A lift's gearmotor stands upright on a horizontal deck and drives a gear beneath it; this piece joins the two and keeps the gears at their centre distance. On the shared vertical axis, the deck has a 190 mm bore, 25 mm deep, and four M8 threads on a 210 mm circle at 45°. The gearbox flange is 160 mm across, with a 110 mm pilot 4 mm long and four M8 threads on 130 mm, also at 45°. Its pinion, 188 mm over the teeth, hangs below. For service the 39 kg unit must come up with its pinion on and leave through a hatch 250 mm wide. The motor's brake can hold up to 400 N m at the pinion. 60 a year are needed.

The pinion is wider than the gearbox flange, so the gearbox can't sit directly on a bore that lets the pinion out. A ring bridges the difference: a spigot in the 190 mm bore, and a 110 mm seat for the gearbox.

Centre distance depends on those two fits being concentric. Spigot, flange face and seat are therefore turned in one chucking, from an S355 ring cut out of plate. The spigot is 10 mm long with 0.06 mm of play all round.

The flange is 12 mm thick and 228 mm across, enough for the M8 heads on 210 mm and still 11 mm clear a side in the hatch. Those screws go in from above, outside the gearbox, so the unit lifts out without touching the pinion. The gearbox's own screws come from below. At 400 N m each of them holds 400 / (4 × 0.065) = 1.5 kN by friction.

The part in CadQuery (millimetres):

```python
"""Gearbox mount. Screwed down from above, so that the gearmotor lifts out with its pinion on."""

import math
import cadquery as cq

CLEAR = {5: 5.5, 6: 6.6, 8: 9.0, 10: 11.0, 12: 13.5, 14: 15.5, 16: 17.5, 20: 22.0}
LEAD_IN = 1  # chamfer of pilots, seats and shaft ends


def ring(d, count, start=0, about=(0, 0)):
    turns = [math.radians(start + 360 * k / count) for k in range(count)]
    return [(about[0] + d / 2 * math.cos(a), about[1] + d / 2 * math.sin(a)) for a in turns]


GEARBOX_PILOT, GEARBOX_CIRCLE = 110, 130  # IEC flange, 160 across
GEARBOX_SCREWS = ring(GEARBOX_CIRCLE, 4, 45)
MOUNT_D, MOUNT_T, MOUNT_SEAT, MOUNT_SPIGOT = 228, 12, 190, 10  # the pinion passes the seat, and the mount the hatch
MOUNT_SCREWS = ring(210, 4, 45)
FIT = 0.06

spigot = MOUNT_SEAT / 2 - FIT
mount = (
    cq.Workplane("XY")
    .circle(spigot)
    .extrude(MOUNT_SPIGOT)
    .faces("<Z")
    .chamfer(LEAD_IN)
    .faces(">Z")
    .workplane()
    .circle(MOUNT_D / 2)
    .extrude(MOUNT_T)
    .faces(">Z")
    .workplane()
    .cskHole(GEARBOX_PILOT, GEARBOX_PILOT + 2 * LEAD_IN, 90)
    .pushPoints(GEARBOX_SCREWS + MOUNT_SCREWS)
    .hole(CLEAR[8])
)

result = mount
```
